- A decorative headlamp cluster for the right front shoulder of a toy car body; it holds no light.
- Axes in mm: x rearward from midway between the axles, y right, z up from the ground.
- It sits on the body's shoulder, which runs from ridge to flank (y, z): at x -114 from (21, 62) to (29, 56); at -100 from (23, 68) to (35.5, 59); at -80 from (27, 75.4) to (43.5, 64); at -58 from (32, 80.4) to (46.8, 72). The surface bows outward by 6% of its width.
- A round well in the shoulder at x -84, y 35.5 is 5.7 across. Its floor is at z 64.5 and 1.6 thick, and takes a 2.6 x 8 screw from below.
- A moving track begins at y 49.5.
- It is knocked in roll-overs, outdoors.
- Yearly need: 100,000.

This piece only has to look right and stay on, so it is a low ABS injection moulding in its own colour, which needs no paint.

It is 57 mm long and runs down to a rim about 1.5 mm high at both ends, so little can catch in a roll-over. Two crests with a furrow between them suggest the lamps. The higher one stands about 5 mm above the shoulder, measured upright. The whole pod stays on the shoulder, clear of the track.

The underside copies the body's surface with a 0.15 mm gap, so the edges close without rocking.

One 5.4 mm post drops into the well. Its hole is 7 mm deep, and the screw enters it by 8 - 1.6 = 6.4 mm. With the post's foot at z 64.5, the hole would end at z 71.5, its edge within 0.05 mm of the furrow's sloping face, and would break through where it shows. So the foot is 2 mm lower, at z 62.5, and the same hole and screw leave about 1.3 mm of plastic over the hole. The body's designer is asked to lower the well's floor by the same 2 mm, to z 62.5, and to keep it 1.6 mm thick; in a well with its floor at z 64.5, the post would hold the pod 2 mm off the shoulder. The seat's curve keeps the pod from turning about the single screw.

The pod is solid, about 4 mm through at the crest. That keeps the mould simple, at the risk of a slight sink mark.

The model, in build123d:

```python
"""Right lamp pod."""

import functools
import math
from build123d import *

PILOT_D = 2.1
BOSS_D = 5.4
LEAD_IN = 0.5
SKIN = [(-129, 21, 52.5, 17.5, 53.8, 12, 54.2), (-114, 29, 56, 21, 62, 14, 62.6), (-100, 35.5, 59, 23, 68, 16, 68.4), (-80, 43.5, 64, 27, 75.4, 21, 75.6),
        (-58, 46.8, 72, 32, 80.4, 26, 80.2), (-30, 47, 81, 36.5, 86.6, 29, 85.6), (0, 47, 87.5, 39, 93, 30, 91), (30, 47, 91, 41, 99, 29, 95.6),
        (60, 47, 92, 42, 102, 26, 97), (85, 46.5, 91.5, 41, 104, 23, 96.6), (105, 44, 89, 38, 103, 21, 94.6), (122, 38, 86.5, 32.5, 97, 19, 90.6),
        (141, 28, 83.5, 24, 86, 15, 84)]
SKIN_FOOT = 44
SKIN_DRAFT = 1.5
CROWN = 0.8
SHOULDER_BULGE = 0.06
SEAM = 0.15
LAMP = [(-113, 0.56, 0.64, 0.72, 0.8, 0.2), (-100, 0.28, 0.52, 0.78, 0.9, 2.4), (-80, 0.28, 0.5, 0.84, 0.94, 4.6), (-68, 0.52, 0.68, 0.86, 0.94, 2.4), (-56, 0.8, 0.84, 0.89, 0.93, 0.2)]  # x, four places across the shoulder, height
LAMP_RIM, LAMP_POST = 1.5, (-84, 35.5, 62.5)  # the post's foot lies deep enough to keep its hole clear of the furrow


def corners(points):
    """Each corner with its radius and the directions in and out."""
    spots = [Vector(p[0], p[1]) for p in points]
    for k, p in enumerate(points):
        yield spots[k], (p[2] if len(p) > 2 else 0), (spots[k] - spots[k - 1]).normalized(), (spots[(k + 1) % len(spots)] - spots[k]).normalized()


def outline(points):
    """A closed wire through corners (x, y) or (x, y, radius)."""
    ends, edges = [], []
    for at, r, a, b in corners(points):
        turn = math.acos(max(-1, min(1, a.dot(b))))
        reach = r * math.tan(turn / 2)
        ends.append((at - a * reach, at + (b - a).normalized() * (r / math.cos(turn / 2) - r) if reach else None, at + b * reach))
    for (start, middle, end), after in zip(ends, [*ends[1:], ends[0]]):
        if middle is not None:
            edges.append(Edge.make_three_point_arc(start, middle, end))
        edges.append(Edge.make_line(end, after[0]))
    return Wire(edges)


def peg(at, d, z0, z1, lean=0.5, plane=Plane.XY):
    """A round boss or core pin: d across at z0, tapering toward z1."""
    foot = Plane(plane.from_local_coords((at[0], at[1], z0)), z_dir=plane.z_dir * (z1 - z0))
    high = abs(z1 - z0)
    return Solid.make_cone(d / 2, d / 2 - high * math.tan(math.radians(lean)), high, foot) if lean else Solid.make_cylinder(d / 2, high, foot)


def pilot(at, z0, z1, d=PILOT_D):
    """A cored hole for a thread-forming screw, with its lead-in."""
    way, taper = math.copysign(1, z1 - z0), abs(z1 - z0) * math.tan(math.radians(0.5))
    mouth = d / 2 + min(taper / 2, 0.04)
    steps = [(0, z0 - way), (d / 2 + 0.3, z0 - way), (d / 2 + 0.3, z0), (mouth, z0 + way * LEAD_IN), (mouth - taper, z1), (0, z1)]
    return turned(steps).translate((at[0], at[1], 0))


def turned(profile):
    """A profile of (radius, z) revolved about z."""
    with BuildPart() as feature:
        with BuildSketch(Plane.XZ):
            add(Face(outline(profile)))
        revolve(axis=Axis.Z)
    return feature.solid()


def faceted(sections):
    return Solid.make_loft([Wire.make_polygon(s) for s in sections], ruled=True)


def row_at(rows, x):
    """The row at x, on curves that pass through the given rows and never overshoot them."""
    rates = [[(v - u) / (b[0] - a[0]) for u, v in zip(a, b)] for a, b in zip(rows, rows[1:])]
    slopes = [rates[0], *([2 * p * q / (p + q) if p * q > 0 else 0 for p, q in zip(a, b)] for a, b in zip(rates, rates[1:])), rates[-1]]
    k = max(0, min(sum(r[0] <= x for r in rows) - 1, len(rows) - 2))
    h = rows[k + 1][0] - rows[k][0]
    t = (x - rows[k][0]) / h
    return [(1 + 2 * t) * (1 - t) ** 2 * a + t * (1 - t) ** 2 * h * p + t * t * (3 - 2 * t) * b + t * t * (t - 1) * h * q
            for a, b, p, q in zip(rows[k], rows[k + 1], slopes[k], slopes[k + 1])]


def stations(x0, x1, count):
    return [x0 + (x1 - x0) * k / (count - 1) for k in range(count)]


def sunk(section, x, wall):
    """The points of section(x), which run from +y over the top to -y, moved into the body by a wall's thickness."""
    points, ahead, out = section(x), section(x + 0.1), []
    for k, p in enumerate(points):
        a, b = (p - points[k - 1]) if k else (points[1] - p), (points[k + 1] - p) if k + 1 < len(points) else (p - points[k - 1])
        way = (a.normalized() + b.normalized()).normalized()
        inward = Vector(0, -way.Z, way.Y)
        out.append(p + inward * (wall * math.hypot(1, (ahead[k] - p).dot(inward) / 0.1) / way.dot(a.normalized())))
    return out


def skin_points(x):
    _, y1, z1, y2, z2, y3, z3 = row_at(SKIN, x)
    foot = y1 + (z1 - SKIN_FOOT) * math.tan(math.radians(SKIN_DRAFT))
    half = [(foot, SKIN_FOOT), (y1, z1), ((y1 + y2) / 2 + (z2 - z1) * SHOULDER_BULGE, (z1 + z2) / 2 + (y1 - y2) * SHOULDER_BULGE), (y2, z2), (y3, z3)]
    return [Vector(x, y, z) for y, z in (*half, (0, z3 + CROWN), *((-y, z) for y, z in reversed(half)))]


@functools.cache
def skin(wall=0.0, lift=0.0):
    """The body's form, or the room inside it."""
    wires = []
    for x in stations(SKIN[0][0], SKIN[-1][0], 28):
        p = [v + Vector(0, 0, lift) for v in sunk(skin_points, x, wall)]
        line, arc = Edge.make_line, Edge.make_three_point_arc
        wires.append(Wire([line(p[0], p[1]), arc(*p[1:4]), line(p[3], p[4]), arc(*p[4:7]), line(p[6], p[7]), arc(*p[7:10]), line(p[9], p[10]), line(p[10], p[0])]))
    return Solid.make_loft(wires)


def on_shoulder(x, t, lift):
    """A place on the left shoulder: t runs from the ridge to the flank."""
    _, y1, z1, y2, z2, _, _ = row_at(SKIN, x)
    bulge = 4 * t * (1 - t) * SHOULDER_BULGE
    return x, -(y2 + (y1 - y2) * t + (z2 - z1) * bulge), z2 + (z1 - z2) * t + (y1 - y2) * bulge + lift


def lamp_section(x, a, b, c, d, high):
    """Two crests with a furrow between them, on a low rim."""
    top = [on_shoulder(x, t, LAMP_RIM + share * high) for t, share in ((a, 0), (b, 0.62), ((b + c) / 2, 0.5), (c, 0.8), (d, 0))]
    return [(x, top[0][1] + 0.2, top[0][2] - 5), *top, (x, top[-1][1] - 0.2, top[-1][2] - 5)]


def make_left_lamp():
    sections = [lamp_section(*row) for row in LAMP]
    post = (LAMP_POST[0], -LAMP_POST[1], LAMP_POST[2])
    with BuildPart() as lamp:
        add(faceted(sections))
        add(skin(0, SEAM), mode=Mode.SUBTRACT)
        add(peg(post, BOSS_D, post[2], post[2] + 6, -0.5))
        with BuildPart(mode=Mode.ADD):
            add(peg(post, BOSS_D, post[2], 85, -0.5))
            add(faceted([[(x, y, z - 0.5) for x, y, z in s] for s in sections]), mode=Mode.INTERSECT)
        add(pilot(post, post[2], post[2] + 7), mode=Mode.SUBTRACT)
    return lamp.part


with BuildPart() as lamp:
    add(make_left_lamp())
    mirror(about=Plane.XZ, mode=Mode.REPLACE)

result = lamp.part
```
